Heights are from the pedestal's inner shoulder, up positive.

- Job: hold the main bearing pair of a turret's vertical axis in a cast aluminium pedestal.
- Pedestal: 168 bore below the shoulder, 192 above; eight M5 threads on a 179 circle, the first at 0 degrees.
- Bearings: two, 110 outside, together 40 wide, from -34 to +6.
- Above: a motor carrier, 166 across, presses the outer rings with a 109.96 spigot. Its flat face stands at +8.5 and must touch nothing else. Eight M4 screws on a 124 circle, the first at 0 degrees, pull it down.
- Below: an encoder carrier with a 99.96 spigot, 3 high, and its face at -39; four M4 screws on a 123 circle, the first at 0 degrees.
- A 4 mm motor lead passes at radius 75, 45 degrees.
- Load: 570 N down, 67 N m tilting, 28 N m of motor torque.
- 12 a year.

One turned piece of 6061-T6 puts the bearing bore, the locating spigot and both end faces on one axis; the rest is drilling.

The 110 bore is 42 deep for a 40 mm pair. The last 2 mm, half of it a lead-in chamfer, guide the motor carrier's spigot, and the rim ends at +8, 0.5 below the carrier's face, so the screws press only on the rings. At the bottom a 5 mm thick lip with a 100 bore supports the lower ring and centres the encoder carrier.

The body is 136 across. Its 13 mm wall has room for M4 threads from both ends, near its middle. An 8 mm flange of 190 sits on the shoulder with eight 5.5 holes, and a 4 mm spigot of 167.84 centres it in the casting. The motor lead gets a 9 mm hole through flange and spigot, just outside the body.

The model, in CadQuery:

```python
"""Bearing seat. z = 0 lies 102 below the pedestal's inner shoulder, up positive."""

import math
import cadquery as cq

PITCH = {2: 0.4, 2.5: 0.45, 3: 0.5, 4: 0.7, 5: 0.8, 6: 1, 8: 1.25, 12: 1.75}
CLEAR = {2: 2.4, 2.5: 2.9, 3: 3.4, 4: 4.5, 5: 5.5, 6: 6.6, 8: 9}
LEAD_IN = 0.5
WIDE_SLIP = 0.16


def polar(r, degrees):
    return r * math.cos(math.radians(degrees)), r * math.sin(math.radians(degrees))


LOWER_BORE = 168
SHOULDER = 102
SEAT_SCREWS = 8, 179  # count, bolt circle diameter
AZ_OUT, AZ_W = 110, 20  # both bearings of the pair are 7014
AZ_LIP = 100
PAIR_LOW = 68
PAIR_TOP = PAIR_LOW + 2 * AZ_W
SEAT_LOW, SEAT_TOP, SEAT_BODY, SEAT_FLANGE = PAIR_LOW - 5, PAIR_TOP + 2, 136, 190
CLAMP_SCREWS = 8, 124  # drawn crosswise to 0.6 N m and locked: more would dish the motor carrier under the stator
AZ_LEAD = polar(75, 45)  # the motor's lead passes this seat and the motor carrier here
ENCODER_SEAT_SCREWS = 4, 123


def bolt_circle(body, face, count, d):
    return body.faces(face).workplane(origin=(0, 0, 0)).polarArray(d / 2, 0, 360, count)


def tap(body, face, screws, size, depth):
    """A blind thread, with the tapping drill two pitches deeper."""
    body = bolt_circle(body, face, *screws).hole(size, depth)
    return bolt_circle(body, face, *screws).hole(size - PITCH[size], depth + 2 * PITCH[size])


# (radius, z) corners of the turned section; outside square corners get the lead-in
lip, body, spigot = AZ_LIP / 2, SEAT_BODY / 2, (LOWER_BORE - WIDE_SLIP) / 2
flange, bore = SEAT_FLANGE / 2, AZ_OUT / 2
BEARING_SEAT = [
    (lip, SEAT_LOW + LEAD_IN), (lip + LEAD_IN, SEAT_LOW),
    (body - LEAD_IN, SEAT_LOW), (body, SEAT_LOW + LEAD_IN),
    (body, SHOULDER - 4),
    (spigot - LEAD_IN, SHOULDER - 4), (spigot, SHOULDER - 4 + LEAD_IN),
    (spigot, SHOULDER),
    (flange - LEAD_IN, SHOULDER), (flange, SHOULDER + LEAD_IN),
    (flange, SEAT_TOP - LEAD_IN), (flange - LEAD_IN, SEAT_TOP),
    (bore + 1, SEAT_TOP), (bore, SEAT_TOP - 1),
    (bore, PAIR_LOW),
    (lip + LEAD_IN, PAIR_LOW), (lip, PAIR_LOW - LEAD_IN),
]

seat = cq.Workplane("XZ").polyline(BEARING_SEAT).close().revolve(360, (0, 0), (0, 1))
seat = bolt_circle(seat, ">Z", *SEAT_SCREWS).hole(CLEAR[5], SEAT_TOP - SHOULDER)
seat = seat.faces(">Z").workplane(origin=(0, 0, 0)).pushPoints([AZ_LEAD]).hole(9, 12)
seat = tap(seat, ">Z", CLAMP_SCREWS, 4, 10)
seat = tap(seat, "<Z", ENCODER_SEAT_SCREWS, 4, 8)

result = seat
```
